This part closes the rear of a hood that is lowered over a finished carriage full of parts. Two a year. Sizes are x from the carriage's middle and z from the floor.
- It is welded between the hood's sides, whose inner faces are at x = ±547.
- The frame's top is at z = 305.
- A lid covers the hood. Its underside is at 612, with bends of 3 mm inside radius, and its rear lip is screwed to this part with M5 at x = −500, −250, 0 and 250, z = 596.
- A shaft on x = 425, z = 535 passes through, with a 79 mm flange. Below it are a stop block and two switches, which reach from x = 380 to 475.
- A cable entry and an air fitting stand through it from x = −443 to 36, up to z = 375.
- The hood must lift off without undoing any of these. Grit outside; the electrics under the hood sit in a tub of their own, which a foam strip seals to the lid.

Since the hood comes down from above, every opening has to run out through the lower edge. The sheet is therefore a comb: one wide notch for cables and air, from x = −447 to 45 and up to 380, and one slot 106 mm wide with a round top for the shaft. The switches set that width, with about 3 mm clear on the tighter side. Notch and slot stay open round what passes through them, so some grit gets in under the hood; the tub keeps it off the electrics.

It is 3 mm S235, laser-cut flat, with no bends; the welds to the hood's sides make it stiff. The lower edge stops 3 mm above the frame. The top edge is at 608, which keeps it out of the lid's inside radius.

The slot's top leaves a 20 mm bridge under the lid, the narrowest place, so the sheet wants care until it is welded in. The lid screws take pressed-in nuts in 6.4 mm holes, since 3 mm is thin for an M5 thread that is often undone.

The model, in CadQuery:

```python
"""Near back. Slotted from below for the stub shaft, the limit switches, the cables and the cooling air.

Drawn flat: x from the carriage's middle, y is the height above the floor, and z runs through the sheet from its rear face into the hood.
"""

import cadquery as cq

CLINCH_HOLE = 6.4
SHOULDER_X, SHOULDER_Z = 425, 535
HALF = 550
SHEET = 3
BEND_R = 3
NEAR_TOP = 615
LID_SCREW_X, LID_SCREW_Z = [-500 + 125 * k for k in range(9)], NEAR_TOP - 19
LID_BACK_SCREW_X = LID_SCREW_X[:7:2]
FRAME_TUBE_H = 80
FRAME_Z = 265
FRAME_TOP = FRAME_Z + FRAME_TUBE_H / 2
POWER, SIGNAL, LEAD, TRUNK = 9, 6.5, 4, 14  # cable diameters
TRAY_ENTRY = (TRUNK,) * 4 + (LEAD, POWER, SIGNAL) + (POWER, SIGNAL) * 3 + (LEAD,) * 2
TRAY_ENTRY_PITCH = 26
ENTRY_X = -410
ENTRY_Z = 355
AIR_X = 20


def entry_holes(cables, pitch):
    return [((k - (len(cables) - 1) / 2) * pitch, 0) for k in range(len(cables))]


def entry_screws(cables, pitch):
    return [(s * (len(cables) * pitch / 2 + 12), 0) for s in (-1, 1)]


TRAY_ENTRY_X = ENTRY_X - entry_holes(TRAY_ENTRY, TRAY_ENTRY_PITCH)[0][0]

x, low, high, slot = HALF - SHEET, FRAME_TOP + 3, NEAR_TOP - SHEET - BEND_R - 1, 53
left, right = TRAY_ENTRY_X + entry_screws(TRAY_ENTRY, TRAY_ENTRY_PITCH)[0][0] - 12, AIR_X + 25

# sheet with the notch for the cables and the air
back = (
    cq.Workplane("XY")
    .polyline([(-x, low), (left, low), (left, ENTRY_Z + 25), (right, ENTRY_Z + 25), (right, low), (x, low), (x, high), (-x, high)])
    .close()
    .extrude(SHEET)
    .edges("|Z and (not <Y) and (not >Y)")
    .fillet(8)
)

# round-ended slot for the stub shaft
shaft_slot = (
    cq.Workplane("XY")
    .moveTo(SHOULDER_X - slot, low)
    .lineTo(SHOULDER_X - slot, SHOULDER_Z)
    .threePointArc((SHOULDER_X, SHOULDER_Z + slot), (SHOULDER_X + slot, SHOULDER_Z))
    .lineTo(SHOULDER_X + slot, low)
    .close()
    .extrude(SHEET)
)

# clinch holes for the lid screws
lid_holes = (
    cq.Workplane("XY")
    .pushPoints([(at, LID_SCREW_Z) for at in LID_BACK_SCREW_X])
    .circle(CLINCH_HOLE / 2)
    .extrude(SHEET)
)

result = back.cut(shaft_slot).cut(lid_holes)
```
